Please design the core of a small swinging pull handle. Technicians use the handle to draw a power module out of its connector, with up to 150 N straight forward.

Zero is the middle of the pivot axis. The module's two ears have their inner faces at 16.9 mm either side, and a 3 mm rivet passes through each. Between ear and core, each side needs 0.6 mm for a wave washer. The module's flat face is 3.8 mm behind the axis, and the handle swings 80 degrees up and down from straight.

A plastic grip will be moulded round the core. Its outside is a U, 39.2 mm wide and 7 mm high, with walls 3.4 mm thick. It starts 9.8 mm in front of the axis and ends at 18.8 mm. The core should lie in the middle of those walls. Quantity: 100,000 a year.

The grip's wall leaves room for only a thin core, so strength has to come from the material. I take 420 stainless strip, 1.21 mm thick and 5 mm high, bent soft in a progressive die and then hardened. About 1 mm of plastic remains round it, but for four small windows left by the mould's pins.

The pull, spread over the 35.8 mm bar, bends it with 150 x 35.8 / 8 = 670 N mm. On this section that is 550 MPa, ignoring any help from the grip. Soft strip would stay bent.

The eyes have to lie inside the ears with the washers between, while the legs belong in the grip's walls, 2.2 mm further out on each side. The legs therefore step outward between 5 and 8 mm in front of the axis, clear of the rivet holes.

The eyes are round, with a radius of 3.3 mm, so they turn 0.5 mm clear of the face. Bends have an inside radius of 1.85 mm, 1.5 thicknesses, which the strip takes without cracking.

CAD program (CadQuery, mm):

```python
"""Handle core. The origin lies on the pivot, midway between the ears."""

import cadquery as cq

T = 0.76                          # sheet
RIVET_HOLE = 3.1
EAR_X = 17.7
EAR_R = 4
CORE_T, CORE_R, CORE_H, EYE_R = 1.21, 1.85, 5, 3.3
GRIP_W = 39.2
GRIP_T = 3.4
GRIP_TO = 18.8
WAVE = 0.6                        # room for a wave washer between ear and core

eye, leg, bar = EAR_X - T - WAVE - CORE_T / 2, (GRIP_W - GRIP_T) / 2, GRIP_T / 2 - GRIP_TO

# The middle of the strip, as a closed loop that is cut open at the pivot
half = [(eye, EYE_R), (eye, -EAR_R - 1.2), (leg, -EAR_R - 4.2), (leg, bar)]
loop = cq.Wire.makePolygon(
    [cq.Vector(x, y, 0) for x, y in half + [(-x, y) for x, y in half[::-1]]], close=True
).fillet(CORE_R + CORE_T / 2)

core = (
    cq.Workplane("XY")
    .add(loop.offset2D(CORE_T / 2))
    .add(loop.offset2D(-CORE_T / 2))
    .toPending()
    .extrude(CORE_H)
    .translate((0, 0, -CORE_H / 2))
    .cut(cq.Workplane("XY").box(2 * GRIP_W, GRIP_W, 2 * CORE_H, centered=(True, False, True)))
)

# Eyes for the rivets
for x in (-eye, eye):
    side = cq.Workplane("YZ", origin=(x - CORE_T / 2, 0, 0))
    core = core.union(side.circle(EYE_R).extrude(CORE_T, combine=False))
    core = core.cut(side.circle(RIVET_HOLE / 2).extrude(CORE_T, combine=False))

result = core
```
